A camera wing swings out of a recess in a robot's body. This upright forms the side of the recess that carries the wing's gearmotor. Four are needed a year.

In mm: z from the floor plate, x = 0 at the end screws, +x toward the motor.

- Floor and top plate: 295 apart, each with M5 countersunk screws at y = -19 and 8.
- Axle's plain bush: 16 outside, 17 long with a 1 mm flange on the recess side, at y = -5, z = 273.
- Fixed link pin: 8 in diameter, ending at x = 0, at y = 19, z = 251.
- Gearmotor: face at x = 10, M5 threads at (y, z) = (-17, 233), (7, 233), (11, 267); 25 N m at stall.
- Back wall: against y = 30, M4 screws at x = 0, z = 22 and 273.
- A 2 mm panel, centred on y = -26, ends at x = 6.25 and is to be held there without screws.
- With the wing down, the camera's mount passes at x = -11 near the floor; stay clear of it.

Every neighbour meets a flat face, so I saw the upright from 6061-T6 flat bar, 20 x 60 mm and 295 mm long, and machine only the holes and one groove.

The 20 mm thickness gives the bush its full 16 mm of seat and the link pin 10 mm of support. It also leaves sound metal round the M5 threads in the ends. The two pivots set the wing's parallel motion, so they and the motor's holes are made from one zero.

The motor's screws pass through from the recess and are countersunk, so their heads take no room beside the wing. At stall the most loaded of the three takes about 25,000 x 25 / 1,229 = 0.5 kN.

A groove 2.5 mm wide and 4 mm deep runs the full height of the outer face. The panel's edge slides into it and needs no screws on that side.

CAD program (CadQuery, mm):

```python
"""Motor jamb."""

import cadquery as cq

EDGE = 0.3  # lead-in of turned pieces and reamed seats
PITCH = {2: 0.4, 2.5: 0.45, 3: 0.5, 4: 0.7, 5: 0.8, 6: 1, 8: 1.25, 10: 1.5, 16: 2, 22: 1.5}
CLEAR = {2: 2.4, 2.5: 2.9, 3: 3.4, 4: 4.5, 5: 5.5, 6: 6.6, 8: 9, 10: 11}
SINK = 2.24  # ISO 10642 head, in diameters
SHEET = 2
DECK_H = 120
PLATE_T = 10
BODY_Y = 330
BODY_BOTTOM = -425
FLOOR_TOP = BODY_BOTTOM + PLATE_T
POST_L = -DECK_H - FLOOR_TOP
GROOVE_W, GROOVE_DEPTH, PANEL_SET = 2.5, 4, 5
RECESS_L = 60
JAMB_T = 20
JAMB_SCREWS = (-19, 8)
WALL_END = 22
JAMB_Y = (RECESS_L - BODY_Y) / 2
WING_Y = -140
WING_Z = -142
LINK_IN = 24
LINK_DOWN = 22
AXLE_BUSH_D = 16
PIN_D = 8
WING_MOTOR_SCREWS = [(-12, -40), (12, -40), (16, -6)]  # from the axle


def tap(plane, points, m, reach):
    """Tapped holes, along the plane's normal, for screws that go in by reach, with the room that the tap needs."""
    depth = round(reach + 3.5 * PITCH[m] + 0.5)
    return plane.pushPoints(points).circle(m / 2).extrude(depth)


def inner_face(side):
    """The jamb's inner face, centred on the axle, with z up along its local y."""
    origin = (-side * JAMB_T / 2, WING_Y - JAMB_Y, WING_Z - FLOOR_TOP)
    return cq.Workplane(cq.Plane(origin=origin, xDir=(0, -side, 0), normal=(-side, 0, 0)))


GROOVE_Y = BODY_Y / 2 - PANEL_SET + SHEET / 2


def jamb(side):
    """A side of a wing's recess, standing on z = 0, with the wing's axle and the link's pin; side is the way its outer face looks."""
    groove = cq.Workplane("XY", origin=(side * JAMB_T / 2, -GROOVE_Y - JAMB_Y, 0)).rect(2 * GROOVE_DEPTH, GROOVE_W).extrude(POST_L)
    screws = [(0, y) for y in JAMB_SCREWS]
    bottom_taps = tap(cq.Workplane("XY"), screws, 5, 10)
    top_taps = bottom_taps.mirror("XY", (0, 0, POST_L / 2))
    wall_taps = tap(
        cq.Workplane("XZ", origin=(0, RECESS_L / 2, 0)),
        [(0, WALL_END), (0, POST_L - WALL_END)],
        4,
        8,
    )
    return (
        cq.Workplane("XY")
        .box(JAMB_T, RECESS_L, POST_L, centered=(True, True, False))
        .cut(groove)
        .copyWorkplane(inner_face(side))
        .pushPoints([(0, 0)])
        .cskHole(AXLE_BUSH_D, AXLE_BUSH_D + 2 * EDGE, 90)
        .copyWorkplane(inner_face(side))
        .pushPoints([(-side * LINK_IN, -LINK_DOWN)])
        .cskHole(PIN_D, PIN_D + 2 * EDGE, 90, depth=JAMB_T / 2 + 0.3)
        .cut(bottom_taps)
        .cut(top_taps)
        .cut(wall_taps)
    )


result = (
    jamb(1)
    .copyWorkplane(inner_face(1))
    .pushPoints([(-y, z) for y, z in WING_MOTOR_SCREWS])
    .cskHole(CLEAR[5], SINK * 5, 90)
)
```
